- Two of these stand on a turning disc and carry the bowing chest of an exhibit robot between them; twelve a year.
- Datum: the disc's top face and the vertical line through the bow axis.
- Bow bearing: 22 mm outside diameter, flanged, 64 mm up.
- Actuator pin: runs in a pressed bush with a 13 mm spigot, 50 mm behind and 19 mm up.
- Stop pin: 10 mm, pressed in, 30 mm up on the datum line.
- Disc: M6 screws from below 28 mm ahead and behind; 5 mm dowels 14 mm ahead and behind.
- Chest plates turn 0.5 mm inside the inner faces, which stand 35.5 mm from the middle.
- More than 62 mm up, everything must stay within 65 mm of the turning axis.
- Loads on each: 1.1 kN at the actuator pin when a visitor leans on the chest, up to 1.5 kN at the bearing, 200 N sideways.

Everything lies in one upright plane, so a flat plate does the job: 10 mm aluminium 6061, laser cut. It is symmetrical through its thickness, and one part serves both sides.

The foot is 104 mm long, from 40 mm ahead to 64 mm behind, to reach under the actuator pin. A sideways 200 N at the bearing bends it with 12.8 N m, or 7 MPa. Above, the plate narrows round the bearing and stays inside the tilting waist.

A laser edge is not round enough for a press fit, so three seats are reamed: 21.99 mm for the bearing, 13 mm for the bush and 9.98 mm for the stop pin, all with lead-ins at both faces. The bearing enters 4.5 mm, of which the lead-in takes 0.5 mm; at 1.5 kN it presses on the other 4 mm with 17 MPa.

The laser leaves 1 mm on the foot's edge, which is then milled square to the faces: a taper of 0.1 mm across its 10 mm would lean the bearing 0.64 mm, more than the 0.5 mm gap to the chest plates. Dowels enter the foot's edge 10 mm deep and locate the cheek; two M6 threads, 17 mm deep, hold it. In a 10 mm edge they leave 2 mm of wall each side, which is the least the plate has.

The model, in CadQuery:

```python
"""Yoke cheek. Heights count from the deck under the robot, so the disc's top face is z = 1226; x points behind, with the bow axis at x = 0, and y = 0 is the middle of the plate's thickness."""

import cadquery as cq

PITCH = {6: 1}
PLATE_T = 10
STEM_TOP = 1216
DISC_TOP = STEM_TOP + PLATE_T
PIVOT_D = 22
PIVOT_SEAT = PIVOT_D - 0.01  # 22 M7
BOW_H = 1290
PIN_SEAT = 13
STOP_ARM, STOP_PIN_D = 34, 10  # the stop pin's distance under the bow axis, and its diameter
STOP_SEAT = STOP_PIN_D - 0.02  # a press fit for the m6 pin
BOW_PIN = (50, 1245)
CHEEK_SCREWS = (-28, 28)
CHEEK_DOWELS = (-14, 14)
CHEEK_DOWEL_D = 5
LEAD_IN = 0.5

# upright plates are drawn about y = 0
FLAT = cq.Workplane("XZ", origin=(0, PLATE_T / 2, 0))
UNDERSIDE = cq.Workplane(cq.Plane(origin=(0, 0, DISC_TOP), xDir=(1, 0, 0), normal=(0, 0, -1)))

# corners (x, z, radius)
CORNERS = [(64, 1256, 10), (16, BOW_H + 20, 20), (-20, BOW_H + 20, 18), (-40, 1250, 20)]

cheek = (
    FLAT.polyline([(-40, DISC_TOP), (64, DISC_TOP), *[(x, z) for x, z, r in CORNERS]])
    .close()
    .extrude(PLATE_T)
)

# reamed through holes, with a lead-in at both ends
seats = (
    FLAT.moveTo(0, BOW_H).circle(PIVOT_SEAT / 2)
    .moveTo(*BOW_PIN).circle(PIN_SEAT / 2)
    .moveTo(0, BOW_H - STOP_ARM).circle(STOP_SEAT / 2)
    .extrude(PLATE_T)
)
cheek = cheek.cut(seats).edges("%CIRCLE").chamfer(LEAD_IN)

for x, z, r in CORNERS:
    cheek = cheek.edges(cq.selectors.NearestToPointSelector((x, 0, z))).fillet(r)

# blind seats for the dowels
cheek = (
    cheek.copyWorkplane(UNDERSIDE)
    .pushPoints([(x, 0) for x in CHEEK_DOWELS])
    .cskHole(CHEEK_DOWEL_D, CHEEK_DOWEL_D + 2 * LEAD_IN, 90, depth=10 + 2)
)

# M6 threads; the tap drill goes three pitches further
screws = [(x, 0) for x in CHEEK_SCREWS]
cheek = (
    cheek.copyWorkplane(UNDERSIDE)
    .pushPoints(screws)
    .hole(6, 17)
    .copyWorkplane(UNDERSIDE)
    .pushPoints(screws)
    .hole(6 - PITCH[6], 17 + 3 * PITCH[6])
)

result = cheek
```
